The head of our positioner is a welded box with an open back. It lacks the plates that close it above and below.

Take the middle of the plate's front edge, which butts against the back of the head's front plate, as datum. The flanks' inner faces are 720 mm apart. Their edges run straight back for 296 mm and then turn inward. The box is 760 wide and 820 high outside, and turning the table twists it with up to 7 kN m.

On the upper plate, two leads are fastened inside with M6 screws, 257 mm back and 130 and 250 to one side. The lower plate carries nothing. Drive and brushes are serviced through the open back. 120 a year, upper and lower together.

Strength hardly matters here. The twist of 7 kN m, spread round a box about 740 by 810 mm, gives 7,000,000 / (2 × 740 × 810) = 5.8 N per mm of wall, or 0.6 MPa in a 10 mm plate. The plate's work is to tie the flanks and the front together so that the box cannot rack.

I take 10 mm S355 because it gives the two M6 screws a full thread straight in the plate, with no nuts or welded bosses. It is a laser-cut rectangle, 720 × 296 mm: it fills the width between the flanks and stops where their edges turn inward, so the back stays open.

Only the upper plate needs the two holes. I put them in both, so that there is one part to cut and none to mix up.

The part in CadQuery (millimetres):

```python
"""Head end. The origin is the middle of the plate's underside; the front edge, the brief's datum, lies at x = 148."""

import cadquery as cq

TABLE_OUT = 200  # tilt axis to the table's face
HEAD_Y = 380
HEAD_T = 20
HEAD_BACK = -290
HEAD_CORNER = 70
HEAD_IN = HEAD_Y - HEAD_T
FACE_T, END_T = 30, 10
TABLE_T = 30
TABLE_SEAT, FACE_SEAT = 2, 4  # pilots of the slewing ring; the head's is deep enough to clean up after welding
RING_H = 70
RING_BASE = TABLE_OUT - TABLE_T + TABLE_SEAT - RING_H
FACE_OUT = RING_BASE + FACE_SEAT
FACE_IN = FACE_OUT - FACE_T
LEAD_CLIP = (130, -200)
CLIP_SCREW = 19
HEAD_EARTH_Y = 250
END_W = FACE_IN - HEAD_BACK - HEAD_CORNER
END_HOLES = [(LEAD_CLIP[1] + CLIP_SCREW - FACE_IN + END_W / 2, y) for y in (LEAD_CLIP[0], HEAD_EARTH_Y)]

end = (
    cq.Workplane("XY")
    .box(END_W, 2 * HEAD_IN, END_T, centered=(True, True, False))
    .faces(">Z")
    .workplane()
    .pushPoints(END_HOLES)
    .hole(6)  # M6 for the welding lead's clip and the earth lead; unused in the lower plate
)

result = end
```
